Design the side piece that ties a robot's waist-pitch drive to the plate above it. It takes the drive's whole torque, 107 N m at peak. A bearing on the far side of the drive shares the weight but no torque.

Use the pitch axis and the drive's output face as datums. The output has a 22 mm pilot, 2 mm high, six M4 screws on a 44 mm circle that reach up to 14 mm beyond the face, and a 4 mm dowel on the same circle, straight below the axis and midway between two screws. The underside of the upper plate is 43 mm above the axis. Two blocks hang from it, 12 mm high and 12 mm wide, centred 32 mm in front of and behind the axis. Their sides are flush with the output face.

A guard leaves 19 mm outwards from that face, but only 11 mm at its foot, which takes up the top 10 mm under the upper plate. Below the axis, stay within a radius of 38 mm. 50 a year, used indoors.

Since the blocks are flush with the drive's face, a flat plate reaches both. It is 8 mm 6061, milled from two sides, which leaves 11 mm to the guard and 3 mm to the guard's foot.

The outline is a 29 mm radius round the axis that widens to 80 mm under the upper plate. The width lets the two M5 screws stand 64 mm apart, one in each block. At peak torque they take 107/0.064 = 1.7 kN each; closer together they would take more.

Round the axis are a 22 mm pilot bore, a hole for the dowel and six M4 holes. Their heads are sunk 4 mm, so they lie flush and leave 4 mm of metal beneath. M4 × 18 screws then fill the 14 mm that the drive offers. The M5 screws are countersunk, so the outside stays flat.

CAD program (CadQuery, mm):

```python
"""Waist drive cheek. The pitch axis is y = z = 0, with z up and -y in front; the drive's output face is x = -33 and looks toward -x."""

import math
import cadquery as cq

CHEST = 1100  # face of the waist's yaw drive
WAIST = 1048
LEAD_IN = 0.5
LENGTH = 66
PILOT = 22
BOLTS = (44, 4, 6)  # output: circle, thread, count
DOWEL = 4
CHEEK_T = 8
WAIST_TOP = CHEST - WAIST
WAIST_PLATE_T = 9
CLEARANCE = {4: 4.5, 5: 5.5}  # ISO 273
COUNTERBORE = {4: 7.5}  # the head has at least the shank's room
COUNTERSINK = {5: 11.2}
SEAT = 4  # height of the heads above the output face

HALF_L = LENGTH / 2
WAIST_UNDER = WAIST_TOP - WAIST_PLATE_T

# The outline's sloping sides touch the round of 29 about the pitch axis and the rounds of 4 at (+-36, low)
low, high = WAIST_UNDER - 10, WAIST_UNDER - 2
slope = math.atan2(low, 36) - math.acos((29 - 4) / math.hypot(36, low))
c, s = math.cos(slope), math.sin(slope)

# The cheek's outer face, seen from outside with z up
outside = cq.Plane(origin=(-HALF_L - CHEEK_T, 0, 0), xDir=(0, -1, 0), normal=(-1, 0, 0))

cheek = (
    cq.Workplane(outside)
    .moveTo(29 * c, 29 * s)
    .lineTo(36 + 4 * c, low + 4 * s)
    .tangentArcPoint((40, low), relative=False)
    .lineTo(40, high)
    .tangentArcPoint((38, WAIST_UNDER), relative=False)
    .lineTo(-38, WAIST_UNDER)
    .tangentArcPoint((-40, high), relative=False)
    .lineTo(-40, low)
    .tangentArcPoint((-36 - 4 * c, low + 4 * s), relative=False)
    .lineTo(-29 * c, 29 * s)
    .threePointArc((0, -29), (29 * c, 29 * s))
    .close()
    .extrude(-CHEEK_T)
)

# Pilot bore, with a lead-in at both ends
cheek = (
    cheek.pushPoints([(0, 0)])
    .hole(PILOT)
    .edges(cq.selectors.RadiusNthSelector(2))
    .chamfer(LEAD_IN)
)

# Output screws and the dowel
circle, d, count = BOLTS
cheek = (
    cheek.polarArray(circle / 2, 0, 360, count)
    .cboreHole(CLEARANCE[d], COUNTERBORE[d], CHEEK_T - SEAT)
    .pushPoints([(0, -circle / 2)])
    .hole(DOWEL + 0.1)
)

# Countersunk screws into the waist
result = cheek.pushPoints([(-32, 36), (32, 36)]).cskHole(CLEARANCE[5], COUNTERSINK[5], 90)
```
